Upright for a conveyor that stands on a vehicle. It is welded to a steel foot plate, whose top face is the datum. At the upper end, a head plate must be adjustable in height: its underside sits at 275 mm, give or take 2.5.

The head's 5 mm gusset lies against one side of the leg and is clamped by two M10 bolts at 175 and 207 mm, through slots in the gusset. Their threads are in a steel bar, 18 wide, 12 thick and 110 long, that slides into the leg from above and lies behind that side. The leg carries about 2.2 kN down while driving, up to 6 kN at a standstill, and in an emergency stop 790 N sideways at the head. Indoor use, coated after welding; 240 a year.

The bar has to fit inside, so the leg is a hollow section: 30 × 30 mm square tube with 4 mm walls, which leaves 22 mm for a bar 18 mm wide. S235 suits the weld to the foot.

Taken as a post fixed only at the foot, it sees 790 × 275 = 217 N m. The tube's section modulus is about 2,840 mm³, so that is 76 MPa, and the vertical load in driving adds 6.

It is sawn to 270 mm. With the head at its lowest, 272.5 mm, there are still 2.5 mm between them, so the gusset's bolts set the height and the leg's end never does.

Two 11 mm holes for the M10 bolts go through one wall only. The threads sit right behind that wall, and the opposite one stays whole.

The part in CadQuery (millimetres):

```python
"""Leg, drawn lying along x about its middle: up is +x, and the foot plate's top face is at x = -135.

The heights below are from the floor, with that face at 430.
"""

import cadquery as cq

CLEAR = {3: 3.4, 4: 4.5, 5: 5.5, 6: 6.6, 8: 9, 10: 11, 12: 13.5, 16: 17.5}  # ISO 273 clearance holes
DECK = 420
SKIN_T = 4
FRAME_TOP = DECK - SKIN_T
LEG = 30
LEG_T = 4
LEG_R = 6
FOOT_T = 8
FOOT_PAD_T = 6
FOOT_Z = FRAME_TOP + FOOT_PAD_T
SUB_Z = 713
HEAD_T = 8
LEG_ADJUST = 5
HEAD_Z = SUB_Z - HEAD_T
GUSSET_SCREWS = (605, 637)


def tube(width, height, wall, r, length):
    """Hollow section along x, about the origin."""
    outer = cq.Workplane("XY").box(length, width, height).edges("|X").fillet(r)
    inner = (
        cq.Workplane("XY")
        .box(length, width - 2 * wall, height - 2 * wall)
        .edges("|X")
        .fillet(max(r - wall, 0.5))
    )
    return outer.cut(inner)


LEG_Z = (FOOT_Z + FOOT_T, HEAD_Z - LEG_ADJUST)


def make_leg():
    return (
        tube(LEG, LEG, LEG_T, LEG_R, LEG_Z[1] - LEG_Z[0])
        .copyWorkplane(cq.Workplane("XY", origin=(0, 0, LEG / 2)))
        .pushPoints([(z - sum(LEG_Z) / 2, 0) for z in GUSSET_SCREWS])
        .hole(CLEAR[10], LEG_T)
    )


result = make_leg()
```
